- Bearing of the input shaft in a flooded pool cleaner gearbox; a brake spring also grips its outside.
- Datum: y along the shaft, toward the cleaner (mm).
- Shaft: 20 diameter at y 31, tapering to 19.6 at y 55. Up to 60 rpm both ways.
- Shaft flange in front: a recess of 25.8 diameter, floor at y 31, rim at y 32.
- Seat in the chassis: bore 23.1 at its face, y 42.3, tapering inward by 0.5° a side; six slots 3.1 wide and 0.8 deep at that face.
- Spring: 1.4 wire, 8.6 long as fitted, needs a 25 drum and must stay between y 32 and 41.1.
- The brake puts up to 1.3 N m into the bush, either way. A jam on one side puts 125 N across the shaft.
- Chlorinated water and fine sand, no grease.
- One per gearbox: 50,000 a year.

Two jobs meet here: a water-wetted plain bearing and a fixed brake drum. Acetal does both without grease, and the shape can be moulded in one piece.

The bore follows the shaft's taper with 0.25 mm of play from end to end. In a one-sided jam the mean pressure is only 125/(20 x 22.8) = 0.3 MPa.

The front is the drum, 25 mm at its middle with 0.6° of draft. Its nose enters the flange's recess by 0.8 mm, so the spring can't fall off the front. At the back, a 27.8 mm collar begins at y = 41.1 and stops the spring there.

The brake's torque must not turn the bush, so six splines on the tail fit the chassis slots. The shoulder at y = 42.3 sets its depth. The tool parts at this shoulder, which keeps a seam off the drum, where it would mark the grip.

CAD program (CadQuery, mm):

```python
"""Input bush."""

from math import radians, tan
import cadquery as cq

DRAFT = 0.5
BEARING_DRAFT = 0.6
LEAD_IN = 0.5
RUNNING = 0.25
END_PLAY = 0.3
GEAR_BACK = 42
PLATE_SEAT = GEAR_BACK + END_PLAY
INPUT_D = 20
INPUT_SHOULDER = 32
INPUT_RECESS = INPUT_SHOULDER - 1
BRAKE_D, BRAKE_FRONT, BRAKE_BACK = 25, INPUT_RECESS + 0.2, PLATE_SEAT - 1.2
SPIGOT_BORE = 23
SPLINES = 6
SPLINE_WIDE = 3
SPRING_WIRE = 1.4
MOUNT_TOP = 54


def slope(angle):
    return tan(radians(angle))


def turned(profile):
    """A body of revolution about Y from (radius, y) corners."""
    return cq.Workplane("XY").polyline(profile).close().revolve(360, (0, 0), (0, 1))


def drawn(length, draft=DRAFT):
    """How far a drafted wall leans over a length."""
    return abs(length) * slope(draft)


def cone(d, tip, root, draft=DRAFT):
    """A drafted pin about Y, d across at its tip."""
    return turned([(0, tip), (d / 2, tip), (d / 2 + drawn(root - tip, draft), root), (0, root)])


def post(d, seat, tip, draft=DRAFT):
    """A drafted journal about Y, d across at its seat, with a lead-in at its tip."""
    r, way = d / 2 - drawn(tip - seat, draft), 1 if tip > seat else -1
    return turned([(0, seat), (d / 2, seat), (r, tip - way * LEAD_IN), (r - LEAD_IN, tip), (0, tip)])


def socket(d, floor, mouth, draft=DRAFT):
    """A drafted hole about Y, d across at its floor, with a lead-in at its mouth."""
    r, way = d / 2 + drawn(mouth - floor, draft), 1 if mouth > floor else -1
    return turned([(0, floor), (d / 2, floor), (r, mouth - way * LEAD_IN), (r + LEAD_IN, mouth), (0, mouth)])


def blade(inner, outer, foot, thick, tip, root):
    """A drafted radial rib along +X: from inner to outer at its tip, and out to foot at its root."""
    return (
        cq.Workplane("XZ", origin=(0, tip, 0))
        .moveTo((inner + outer) / 2, 0)
        .rect(outer - inner, thick)
        .workplane(offset=tip - root)
        .moveTo((inner + foot) / 2, 0)
        .rect(foot - inner, thick + 2 * drawn(root - tip))
        .loft()
    )


def splined_seat(end):
    """The tail of the input bush."""
    r = SPIGOT_BORE / 2
    lean = drawn(end - PLATE_SEAT)
    seat = cone(2 * (r - lean), end, PLATE_SEAT)
    spline = blade(r - 2, r + 0.6, r + 0.8, SPLINE_WIDE - 2 * lean, end, PLATE_SEAT)
    for k in range(SPLINES):
        seat = seat.union(spline.rotate((0, 0, 0), (0, 1, 0), k * 360 / SPLINES))
    return seat


def make_input_bush():
    """Bearing of the input shaft. Its splines hold it in the chassis, and its front is the drum of the brake spring."""
    return (
        post(BRAKE_D + drawn(PLATE_SEAT - BRAKE_FRONT, BEARING_DRAFT), PLATE_SEAT, BRAKE_FRONT, BEARING_DRAFT)
        # The collar stops the spring at the back
        .union(cone(BRAKE_D + 2 * SPRING_WIRE, BRAKE_BACK, PLATE_SEAT))
        .union(splined_seat(MOUNT_TOP))
        .cut(socket(INPUT_D + RUNNING - 2 * drawn(MOUNT_TOP - BRAKE_FRONT), MOUNT_TOP, BRAKE_FRONT))
    )


result = make_input_bush()
```
